A weighted bar steadies the upper rotor of a small flying toy: it keeps its plane of rotation and tilts the blades through two links. Datum: its pivot on the mast's axis, x along the bar, z up.

- Pivot: fixed 1 mm steel pin along y, between the legs of a loop, 5.6 mm apart.
- Teeter: 14° each way, stopped on the hub's flat top, 3.3 mm across, 2.06 mm below the pivot.
- Links: sockets for 1.8 mm balls at (5.4, −3.5) and (−5.4, 3.5), facing 27° off square to the bar.
- Weights: two brass slugs, 3 mm across and 1.9 high.
- Assembly: endways through the loop, 5.6 mm wide and 5 mm high at its sides.
- Speed: up to 3,500 rpm. Room: 80 mm from the mast.
- Quantity: 300,000 a year.

The steadying effect grows with the square of the radius, so the mass goes to the ends. The bar is 91 mm long, with flat weights 12.5 x 5 x 2.7 mm that still pass the 5.6 mm loop. The brass slugs press into their undersides 42 mm from the pivot.

Acetal is springy, slides well on the steel pin and moulds the ball studs in one piece with the bar. The rod is only 1.3 mm thick. At 3,500 rpm each weight pulls with about 1.7 N, or 1.3 MPa in the rod, but a sideways push of 0.4 N on a weight brings it to yield.

The middle is a saddle 3.4 mm high, falling to 2.6 mm at its ends. Its curved underside meets the hub's top at 14°. A boss 5.4 mm wide leaves 0.1 mm to each leg and carries a 1.15 mm hole, formed by a slide. The studs are turned 27° to face the links.

The part in CadQuery (millimetres):

```python
"""Upper bar."""

import math
import cadquery as cq

UPPER = -1
KNURL_PRESS = 0.08  # by which the slugs' knurls bite; their ridges aren't drawn
PLAY, PIVOT_PLAY = 0.1, 0.15  # at each end of the boss; of the pin in its hole
PHASE = 27  # by which the studs are turned off square to the bar
BAR_PIVOT_D = 1
LOOP_HALF = 4
LOOP_LEG = 1.2
BAR_ARM, STUD_ACROSS = 5.4, 3.5  # the link's ball on the bar: its lever about the pivot, and how far it stands aside
STUD_BALL_D, STUD_NECK_D, STUD_ROOT_D = 1.8, 0.9, 1.5
BAR_LONG, ROD_D = 91, 1.3
WEIGHT_LONG, WEIGHT_WIDE, WEIGHT_THICK = 12.5, 5, 2.7  # flat paddles
SLUG_D, SLUG_HIGH, SLUG_AT = 3, 1.9, 42  # in the weight's underside
YOKE_END = 4.2
SADDLE_WIDE, SADDLE_HIGH, SADDLE_END_HIGH, SADDLE_BOSS_D = 1.8, 3.4, 2.6, 2.8


def cos(angle):
    return math.cos(math.radians(angle))


def ball_stud(long):
    """The ball lies on the origin, its stem runs this far along -y."""
    ball, neck, root = STUD_BALL_D / 2, STUD_NECK_D / 2, STUD_ROOT_D / 2
    return (
        cq.Workplane("XY")
        .moveTo(0, ball)
        .threePointArc((ball, 0), (neck, -math.sqrt(ball**2 - neck**2)))
        .lineTo(neck, -1.3)
        .lineTo(root, -2)
        .lineTo(root, -long)
        .lineTo(0, -long)
        .close()
        .revolve(360, (0, 0, 0), (0, 1, 0))
    )


def bar_arms(hand):
    """Rods, weights and ball studs; with hand at -1 the stud at +x stands on the -y side."""
    weight = (
        cq.Workplane("XY", origin=((BAR_LONG - WEIGHT_LONG) / 2, 0, -WEIGHT_THICK / 2))
        .slot2D(WEIGHT_LONG, WEIGHT_WIDE)
        .extrude(WEIGHT_THICK)
        .faces("|Z")
        .edges()
        .fillet(0.35)
    )
    neck = BAR_LONG / 2 - WEIGHT_LONG
    rod = (
        cq.Workplane("XY")
        .polyline([
            (YOKE_END - 0.5, 0),
            (neck + 1, 0),
            (neck + 1, ROD_D * 0.75),
            (neck, ROD_D * 0.75),
            (neck - 0.6, ROD_D / 2),
            (YOKE_END - 0.5, ROD_D / 2),
        ])
        .close()
        .revolve(360, (0, 0, 0), (1, 0, 0))
    )
    slug = (
        cq.Workplane("XY", origin=(SLUG_AT, 0, -WEIGHT_THICK / 2))
        .circle((SLUG_D - KNURL_PRESS) / 2)
        .extrude(SLUG_HIGH)
    )
    stud = (
        ball_stud(STUD_ACROSS / cos(PHASE) - 0.3)
        .rotate((0, 0, 0), (0, 0, 1), hand * (90 - PHASE) - 90)
        .translate((BAR_ARM, hand * STUD_ACROSS, 0))
    )
    arm = weight.union(rod).cut(slug).union(stud)
    return arm.union(arm.rotate((0, 0, 0), (0, 0, 1), 180))


saddle = (
    cq.Workplane("XZ")
    .workplane(offset=-SADDLE_WIDE / 2)
    .moveTo(-YOKE_END, -SADDLE_END_HIGH / 2)
    .threePointArc((0, -SADDLE_HIGH / 2), (YOKE_END, -SADDLE_END_HIGH / 2))
    .lineTo(YOKE_END, SADDLE_END_HIGH / 2)
    .threePointArc((0, SADDLE_HIGH / 2), (-YOKE_END, SADDLE_END_HIGH / 2))
    .close()
    .extrude(SADDLE_WIDE)
    .edges("|Y")
    .fillet(0.5)
)
boss = cq.Workplane("XZ").cylinder(2 * (LOOP_HALF - LOOP_LEG - PLAY), SADDLE_BOSS_D / 2)
pivot = cq.Workplane("XZ").cylinder(2 * LOOP_HALF, (BAR_PIVOT_D + PIVOT_PLAY) / 2)

result = saddle.union(boss).union(bar_arms(UPPER)).cut(pivot)
```
